The sill and front posts of a switchgear cell's frame only butt together, with a 0.5 mm seam. Please design the hidden piece that joins them, for the left and the right corner: 1,200 a year.

Measure x in from the cell's side, y back from its front and z from the floor. The post's face covers x 0 to 42 at full height, and x 0 to 145 above z 96.5. The sill's face starts at x 42.5 and covers z 0 to 96. Both are 2 mm sheet, flush in front and flat behind at y 2. The post's side wall and the sill's floor flange are folded backwards; the insides of these bends end at x 4 and z 4. Above the sill, the post folds back again at x 143.

While the housing is carried, a corner may have to pass 50 N·m between sill and post. The sill must stay bonded to the frame. Dry, unheated room.

Both sheets are flat and level behind, so a flat plate can bridge the seam. It has no folds and can be turned over, which lets one shape serve both corners. It is lasered from 2 mm galvanised DX51D and tumbled to take off the burrs; the zinc faces bond sill to post.

The plate is 125 x 121 mm. It starts 5 mm from the cell's side and from the floor, 1 mm clear of the bends, so it beds flat. Its inner edge at x 130 stays 13 mm short of the post's next fold.

Eight 5 mm rivet holes are shared equally: four in the sill, four in the post. The sill's four lie 60 x 66 mm apart, 44.6 mm from their centre. At 50 N·m each rivet there carries 50,000 / (4 x 44.6) = 280 N in shear.

CAD program (CadQuery, mm):

```python
"""Sill plate, drawn lying flat: X is the brief's x, Y is its z, and Z runs through the sheet, with 0 at mid-thickness (the brief's y 3)."""

import cadquery as cq

T = 2
BEND_R = 2
EAR = BEND_R + T + 1  # the plate keeps this far from the outside of a bend
RIVET_HOLE = 5
SILL_H = 96
MARGIN = 15  # rivet to edge, but 10 to the plate's own edges beside the bends
CORNER_COLUMNS = (MARGIN, 55, 115)


def corner_rivets(height):
    """Rivets of a front corner, from the cell's corner: those in the post, and those in the sill."""
    rows = (MARGIN, height - MARGIN)
    in_post = [(MARGIN, z) for z in rows] + [(x, height + MARGIN) for x in CORNER_COLUMNS[1:]]
    return in_post, [(x, z) for x in CORNER_COLUMNS[1:] for z in rows]


height = SILL_H

in_post, in_member = corner_rivets(height)
plate = (
    cq.Workplane("XY", origin=(EAR, EAR, -T / 2))
    .box(CORNER_COLUMNS[-1] + MARGIN - EAR, height + 2 * MARGIN - EAR, T, centered=False)
    .edges("|Z")
    .fillet(4)
    .faces(">Z")
    .workplane(origin=(0, 0, 0))
    .pushPoints(in_post + in_member)
    .hole(RIVET_HOLE)
)

result = plate
```
